- Carries the power board of a small electric aircraft, and comes out forward for service after two screws are undone.
- Datum: front face of a 5 mm frame, centreline, lower edge of the frame's opening; x runs aft, z up.
- Frame opening: 94 wide, 64 high. Captive M3 nuts at y ±30, z -10.
- Former at x 121, 3 thick, with a slot 30.15 wide and 4.15 high, centred at z 2.
- Board: 118 × 84 × 1.6, centred at x 60, holes 110 × 76 apart for 2.9 tapping screws. It needs 5 mm free beneath.
- Way out: 205 mm forward over the lowered camera, then up. A lever there, 192 mm ahead of the frame, reaches up to the level of the opening's lower edge: keep the middle 30 mm below the floor clear.
- Load: board of about 0.1 kg; 16 g aft at launch, 20 g down at landing.
- Cooling air flows aft, warmed by the motor to about 65 °C at most.
- 120 a year.

The tray has to slide through a frame, hold at both ends and let go by two screws. I print it in PA12, so that floor, posts, rails and ears are one piece.

The floor is 2 mm thick and 92 wide, which leaves 1 mm each side in the opening. Rails 11 mm high stiffen its edges. An 88 × 60 window opens the board's underside to the air. Four posts, 7 mm in diameter, lift the board 7 mm, with 2.3 pilot holes. The tongue's root sets their height: it stands 1.8 mm above the floor and reaches 2.5 mm under the board's rear edge. Posts 6 mm high would leave 4.2 mm there of the 5 mm that the board needs; these leave 5.2 mm.

At the back a tongue of 29.7 × 3.8 enters the former's slot and needs no screw; its end is chamfered to find the way. At the front two 3 mm ears hang against the frame's front face. The launch pushes the board aft with 0.1 × 157 = 16 N, which presses the ears on the frame and doesn't pull on the screws. The ears leave 36 mm between them for the lever.

CAD program (CadQuery, mm):

```python
"""Avionics tray. The power board's drawer. With the wing off and two screws out it slides forward, on the slack of its leads, and lifts out.

Drawn in the aircraft's own frame: x points forward, z up, and the brief's datum lies at (-803, 0, 186).
"""

import cadquery as cq

REAR_FRAME = (803, 5)
RACK_FORMER = (924, 3)
TAB = 30
AVIONICS_Z = 186
TRAY_THICK = 4
DRAWER_WIDTH = 92
DRAWER_FLANGE = 3
DRAWER_BOLT = (30, 176)
DECK = 2
BOARD_STATION = 863
BOARD_HOLES = (110, 76)
POST = 7  # leaves 5.2 free between the tongue's root and the board
PILOT_29 = 2.3


def level(x, z):
    return cq.Workplane("XY", origin=(x, 0, z))


TRAY_TOP = AVIONICS_Z + DECK


def deck(first, former, width, z, rails, window, posts):
    """A printed floor with a rail along each side and posts for tapping screws; its tongue goes into the slot of a former"""
    last = former[0] - 0.5
    length, middle = last - first, -(first + last) / 2
    station, window_length, across_deck = window

    plate = level(middle, z).rect(length, width).extrude(DECK)
    opening = level(-station, z).rect(window_length, across_deck).extrude(DECK).edges("|Z").fillet(8)

    tip, root = -sum(former) - 1, 4 - last
    tongue = (
        level((tip + root) / 2, z)
        .rect(root - tip, TAB - 0.3)
        .extrude(TRAY_THICK - 0.2)
        .faces("<X")
        .edges()
        .chamfer(0.8)
    )
    side_rails = level(middle, z).rarray(1, width - 1.5, 1, 2).rect(length, 1.5).extrude(rails)

    places = level(-BOARD_STATION, z).rarray(*posts, 2, 2)
    pillars = places.circle(7 / 2).extrude(DECK + POST)
    pilots = level(-BOARD_STATION, z).rarray(*posts, 2, 2).circle(PILOT_29 / 2).extrude(DECK + POST)

    return plate.cut(opening).union(tongue).union(side_rails).union(pillars).cut(pilots)


front, (y, z) = REAR_FRAME[0] - DRAWER_FLANGE, DRAWER_BOLT
drawer = deck(front, RACK_FORMER, DRAWER_WIDTH, AVIONICS_Z, 11, (BOARD_STATION, 88, 60), BOARD_HOLES)

# two ears, between which the lever passes as the tray is taken out
ears = (
    cq.Sketch()
    .push([(y, z), (-y, z)])
    .polygon([(-6, -6), (6, -6), (12, TRAY_TOP - z), (-12, TRAY_TOP - z), (-6, -6)])
    .circle(3.6 / 2, mode="s")
)
flange = cq.Workplane("YZ", origin=(-REAR_FRAME[0], 0, 0)).placeSketch(ears).extrude(DRAWER_FLANGE)

result = drawer.union(flange)
```
